- One of two upright guides on which the sprung drive unit of a pallet truck slides. Datum: top of the base plate, 100 mm above the floor.
- Base plate: 12 mm thick, with a 16.5 mm hole. The pillar must line itself up before it is fixed.
- Deck: from 122 to 130 mm, with a 36.4 mm hole.
- Sliding sleeve: 30 mm bushes, from 180 to 305 mm at rest, the lower one centred at 192.5 mm. It may sink 10 mm and no more.
- Spring cap: its 21 mm bore begins at 327 mm, its top is at 341 mm. Its skirt reaches down to 308 mm and stops the sleeve after a rise of 3 mm. The cap is held down against up to 2.7 kN, and its height sets the spring's preload.
- Braking puts 1.7 kN per pillar at floor level.
- Dusty air, constant small strokes; 1,000 a year.

Braking decides the strength. 1.7 kN at the floor, 292 mm below the lower bush, bends the 30 mm shaft with 0.5 kNm, or about 190 MPa. The load reverses, so I use 42CrMo4. Hard chrome gives the bushes a surface that dust does not score.

The corner between shaft and shoulder is undercut, because braking still bends the shaft there with 0.46 kNm, or 174 MPa. Even a 0.2 mm radius would raise that nearly threefold, to about 500 MPa, which is all that smooth, quenched and tempered 42CrMo4 endures in reversed bending. The undercut has a radius of 0.8 mm, goes 0.3 mm into the shaft and 0.2 mm into the shoulder, and is kept free of chrome. That brings the peak down to about 390 MPa, and the bush still reaches the shoulder, of which the undercut takes only the inner 0.8 mm.

The pillar is turned in steps:

- **M16 stud, 36 mm:** through the base plate with half a millimetre of play, and tightened once the sleeves have lined the pillars up.
- **36 mm foot, up to 170 mm:** fills the deck's hole but for 0.4 mm, so the deck braces it sideways. Its shoulder stops the sleeve after 10 mm.
- **Shaft, 29.94 mm:** for the bushes.
- **M20 thread over the top 60 mm:** two nuts hold the cap and set the preload. The shaft ends 7 mm below the cap's narrow bore, more than the 3 mm that the cap can go down before its skirt meets the sleeve. Whatever it goes down also comes off the sleeve's rise.

An 8 mm cross hole in the foot takes a bar that holds the pillar while the nuts are turned.

The model, in FreeCAD:

```python
"""Pillar."""

import math

import FreeCAD as App
import Part
from FreeCAD import Vector

RIGHT = Vector(1, 0, 0)
UP = Vector(0, 0, 1)
PIN_PLAY = 0.06
BASE_Z = 88
BASE_T = 12
BASE_TOP = BASE_Z + BASE_T
PILLAR_D = 30
PILLAR_FOOT_D = 36
PILLAR_TOP = 480
PILLAR_THREAD_L = 60
SLEEVE_Z = 280
DROOP = 10
PILLAR_STUD, PILLAR_STUD_L, TOMMY_D = 16, 36, 8
UNDERCUT_IN, UNDERCUT_DOWN, UNDERCUT_R = 0.3, 0.2, 0.8  # into the shaft, into the shoulder, and its radius; free of chrome


def outline(*corners):
    """The edges of an open polyline in the XZ plane; a corner is (x, z)."""
    return Part.makePolygon([Vector(x, 0, z) for x, z in corners]).Edges


foot, r, shoulder, top = PILLAR_FOOT_D / 2, (PILLAR_D - PIN_PLAY) / 2, SLEEVE_Z - DROOP - BASE_TOP, PILLAR_TOP - BASE_TOP
neck, seat = r - UNDERCUT_IN, shoulder - UNDERCUT_DOWN

# M16 through the base plate, M20 for the preload nuts
lower = outline((0, -PILLAR_STUD_L), (PILLAR_STUD / 2 - 1.5, -PILLAR_STUD_L), (PILLAR_STUD / 2, 1.5 - PILLAR_STUD_L), (PILLAR_STUD / 2, 0),
                (foot, 0), (foot, shoulder),
                (r + 0.8, shoulder), (r + 0.6, seat), (neck + UNDERCUT_R, seat))

# undercut
bend = UNDERCUT_R * (1 - math.sqrt(0.5))
undercut = Part.Arc(Vector(neck + UNDERCUT_R, 0, seat),
                    Vector(neck + bend, 0, seat + bend),
                    Vector(neck, 0, seat + UNDERCUT_R)).toShape()

upper = outline((neck, seat + UNDERCUT_R), (neck, shoulder + 1.4), (r, shoulder + 2.5),
                (r, top - PILLAR_THREAD_L - 1), (r - 1, top - PILLAR_THREAD_L),
                (10, top - PILLAR_THREAD_L), (10, top - 2), (8, top), (0, top),
                (0, -PILLAR_STUD_L))

profile = Part.Face(Part.Wire(lower + [undercut] + upper))
pillar = profile.revolve(Vector(0, 0, 0), UP, 360)

# for the bar that holds it against the nuts
tommy_hole = Part.makeCylinder(TOMMY_D / 2, PILLAR_FOOT_D + 2, Vector(-foot - 1, 0, shoulder - 20), RIGHT)

result = pillar.cut(tommy_hole)
Part.show(result)
```
